Current leaves a breaker pole through this conductor, which links the trip coil to the outgoing wire clamp.

Forward is measured from the face that the clamp screw presses on; inward is measured from the screw's axis, away from the wire mouth.
- The screw's flat end, 3.8 mm in diameter, presses with up to 3,500 N. The wire is squeezed against the opposite face.
- A clamp cage, 9.6 mm wide inside, surrounds this part. It reaches 4.5 mm inward and moves 8 mm forward.
- A shutter slides 4.5 mm on the mouth side of the axis.
- A case shelf lies 4.7 to 5.9 mm inward, with a slot of 1.4 × 8.2 mm starting 1.3 mm behind the datum. A screen wall begins 8.1 mm inward.
- The coil's 0.71 mm wire runs forward from 6.4 to 11.4 mm, at 7.3 mm inward and 6.6 mm to one side of the axis.
- A rivet tube begins 12.8 mm forward.
- Rated 2 A, prospective fault current 15 kA. Yearly need: 900,000.

The clamp face and the coil's wire lie at right angles, with a shelf between them. An L of 1.2 mm copper strip joins them in one piece, without another joint. It is made in a progressive die and silver plated, which keeps the contact with the wire good.

- **Clamp leg:** 8 mm wide, so the 9.6 mm cage slides round it. It ends level with the shutter's path and passes through the shelf's slot, which holds it upright.
- **Long leg:** it runs forward between shelf and screen wall, clear of the moving cage, and stops 0.4 mm before the rivet tube.
- **Lug:** one edge of the long leg is 2.25 mm wider over 6 mm. It touches the coil's wire, which is brazed to it.
- **Section:** 8 × 1.2 = 9.6 mm², far more than the 0.4 mm² coil wire, so it adds hardly any heat.
- **Bend:** 1 mm inside radius.

The screw's end presses with 3,500 N on 11.3 mm², about 310 MPa. It may dent the copper, which is to be tested.

The part in build123d (millimetres):

```python
"""Lower terminal.

X runs forward and Y inward. The face that the screw presses on lies at X = 24.6,
the screw's axis at Y = 8.3, Z = 0, and the coil's wire on the +Z side.
"""

from contextlib import contextmanager
from build123d import *

HEIGHT = 90
DRAFT = 0.6
SHUTTER_Y = 86.2
SCREW_TIP = 24.6
BEND_R, PLATE_X, SHELF_Y, LEG_Y = 1, SCREW_TIP - 0.6, 74.2, 15.6
STRIPS = {
    "cage": ([(25.7, 3.7), (25.7, -5.8), (14.4, -5.8), (14.4, 5.8), (27.72, 5.8), (27.72, -5)], 2, 9),
    "upper": ([(PLATE_X, SHUTTER_Y), (PLATE_X, SHELF_Y), (17.2, SHELF_Y), (12.6, 69.6), (4, 69.6)], 1.2, 8),
    "lower": ([(PLATE_X, HEIGHT - SHUTTER_Y), (PLATE_X, LEG_Y), (37, LEG_Y)], 1.2, 8),
    "yoke": ([(40.4, 41.5), (28, 41.5), (28, 23.5), (40.4, 23.5)], 1, 12),
    "carrier": ([(33, 42.5), (21, 42.5), (21, 38.5), (26.5, 36.5)], 1, 6),
    "runner": ([(4, 68), (11, 68), (18, 61), (18, 53), (3, 41.8), (3, 20)], 0.8, 8)}
LUG_L = 6
LUG_Z = 6.25


@contextmanager
def layer(start, end, mode=Mode.ADD, plane=Plane.XY, drafted=True):
    """Extrudes the sketch of its block from start to end. Moulded walls over 3 mm get draft."""
    with BuildSketch(plane.offset(start), mode=Mode.PRIVATE) as sketch:
        yield
    solids = [Solid.extrude(face, plane.z_dir * (end - start)) for face in sketch.sketch.faces()]
    if drafted and abs(end - start) > 3:
        lean = DRAFT if end > start else -DRAFT
        solids = [s.draft(s.faces().filter_by(plane, reverse=True), plane.offset(start), lean) for s in solids]
    add(solids, mode=mode)


def outline(*points, mode=Mode.ADD):
    face = Face(Wire.make_polygon(points))
    add(face if face.normal_at().Z > 0 else -face, mode=mode)


def rects(*boxes, mode=Mode.ADD):
    for x0, y0, x1, y1 in boxes:
        outline((x0, y0), (x1, y0), (x1, y1), (x0, y1), mode=mode)


def strip_section(line, t, play=0):
    with BuildSketch(mode=Mode.PRIVATE) as section:
        with BuildLine():
            FilletPolyline(line, radius=BEND_R + t / 2)
        trace(line_width=t + 2 * play)
    return section.sketch


def strip(line, t, width):
    section = strip_section(line, t)
    with BuildPart() as part:
        extrude(section, width / 2, both=True)
    return part.part


line, t, width = STRIPS["lower"]
blank, (x, y) = strip(line, t, width), line[-1]
with BuildPart() as part:
    add(blank)
    with layer(width / 2, LUG_Z):  # lug for the coil's end
        rects((x - LUG_L, y - t / 2, x, y + t / 2))

result = part.part
```
